A pallet truck's lift guides each fork's heel on a swinging crank, which also pushes a rod toward the fork's tip. Two side members, 32 mm apart, make a crank. This is the right-hand one. Take the frame pivot as (0, 0) and the fork pivot as (200, 0), in mm.

- Both pivots are 25 mm pins in dry flanged bushes, 28 outside and 21.5 long with a 1.5 flange.
- The rod's pin is at (181, −41). It runs in the rod's eye between the two members and must be held fast in both; its ends are 22 mm.
- The plates beside the crank are 80 apart.
- The rod pushes back with 35 kN per crank. This is worst with the forks down, when the push passes 33 mm below the fork pivot.
- The crank swings 36 degrees, 400,000 times.
- Two are needed per truck, 40 a year.

Each plate takes half the rod's push, 17.5 kN, on an arm of 33 mm about the fork pivot: 0.58 kNm. The eye there is 52 mm deep with a 28 mm hole. At 20 mm thickness that gives about 76 MPa, a modest stress for parts that see 400,000 lifts.

S355 plate is laser cut to a three-cornered outline: round eyes of 26 mm radius at the pivots and 21 mm at the rod's pin, joined by straight tangents and filled between, so the pin's eye doesn't stand out as a separate arm. The 20 mm thickness also suits the bushes' length.

The bush seats are chamfered on the outer face for the radius under the flange. That side of the chamfers is all that makes the plate right-handed, together with a countersunk M10 hole midway between the pivots. A screw there clamps the pair onto a spacer, with its head flush, as only 4 mm lie beside the crank. All three eyes are reamed in pairs.

The part in OpenSCAD (millimetres):

```openscad
// Right crank plate, drawn as it stands with the forks down: the frame pivot is the origin,
// and the fork pivot lies at (190.8, -60), so the brief's X axis is turned 17.5 degrees clockwise.

$fn = 96;

LIFT = 120;
ARM = 200;
CRANK_PIVOT = [455, 148];
FORK_PIVOT = CRANK_PIVOT + [sqrt(pow(ARM, 2) - pow(LIFT / 2, 2)), -LIFT / 2];
CRANK_THROW = 45;
CRANK_LEAN = 42.5;
CRANK_PIN = FORK_PIVOT - CRANK_THROW * [sin(CRANK_LEAN), cos(CRANK_LEAN)];
CRANK_T = 20;
LINK_R = 26;
BUSH_SEAT = 28;
BUSH_CHAMFER = 1.7;
CRANK_JOURNAL = 22;
CLEAR_M10 = 11;   // ISO 273
SINK_M10 = 22.4;  // countersink for ISO 10642
eps = 0.01;

SPAN = FORK_PIVOT - CRANK_PIVOT;

module eyes(points, d) {
    for (p = points)
        translate(p) circle(d = d);
}

// Through holes, countersunk at 90 degrees from the top face.
module sunk(points, d, mouth) {
    depth = (mouth - d) / 2;
    for (p = points)
        translate(p) {
            translate([0, 0, -eps])
                cylinder(d = d, h = CRANK_T + 2 * eps);
            translate([0, 0, CRANK_T - depth])
                cylinder(r1 = d / 2, r2 = mouth / 2 + eps, h = depth + eps);
        }
}

// Seats for flanged bushes, chamfered for the radius under the flange.
module bush_seats(points, d) {
    sunk(points, d, d + 2 * BUSH_CHAMFER);
}

module plate() {
    difference() {
        linear_extrude(CRANK_T)
            difference() {
                hull() {
                    eyes([[0, 0], SPAN], 2 * LINK_R);
                    translate(CRANK_PIN - CRANK_PIVOT) circle(21);
                }
                eyes([CRANK_PIN - CRANK_PIVOT], CRANK_JOURNAL);
            }
        bush_seats([[0, 0], SPAN], BUSH_SEAT);
        sunk([SPAN / 2], CLEAR_M10, SINK_M10);
    }
}

plate();
```
